Near the tip of each hollow fork, a small distance sensor looks ahead for obstacles.

1. Datum: the fork's flat underside, on its centreline. It is 75 mm above the floor when lowered.
2. The sensor is an M12 × 1 barrel, 45 mm long and 30 g, fixed with one lock nut. Its axis runs forward, 41 mm below the datum, to see under the bent-down fork tip.
3. At this place the flat underside is 98 mm wide, between two bends.
4. Nothing may hang more than 60 mm below the datum, the level of the fork's lowest edges further back.
5. Pallet splinters and floor dirt strike it.
6. The forks are welded S355. Two per truck, 600 a year.

What the sensor needs is a stiff tab with one thread, so I hang a flat plate crosswise under the fork. S355 matches the fork and welds to it.

The plate is 10 mm thick. That gives the M12 × 1 barrel ten turns, so one lock nut is enough, and the tab shrugs off knocks that would bend thin sheet.

Its top edge is 90 mm long and lies wholly on the 98 mm flat, so the weld never runs into a bend. From there it narrows to 40 mm at the bottom, where only the sensor needs steel around it. It ends 55 mm below the fork's underside, 14 mm under the sensor's axis and 5 mm above the level of the fork's lowest edges. The lower corners are rounded to 6 mm.

Laser cutting, one tapped hole and tumbling finish it.

CAD program (CadQuery, mm):

```python
"""Fork tip plate. y is the height above the floor with the fork lowered, so the fork's underside lies at y = 75; z points forward."""

import cadquery as cq

FORK_TOP = 85
FORK_T = 10
TIP_SENSOR, TIP_PLATE_W = (1085, 34), 90
SENSOR_D = 12

plate = (
    cq.Workplane("XY")
    .polyline([
        (20, TIP_SENSOR[1] - 14),
        (TIP_PLATE_W / 2, FORK_TOP - FORK_T),
        (-TIP_PLATE_W / 2, FORK_TOP - FORK_T),
        (-20, TIP_SENSOR[1] - 14),
    ])
    .close()
    .moveTo(0, TIP_SENSOR[1])
    .circle(SENSOR_D / 2)
    .extrude(FORK_T)
    .edges("|Z")
    .edges("<Y")
    .fillet(6)
)

result = plate
```
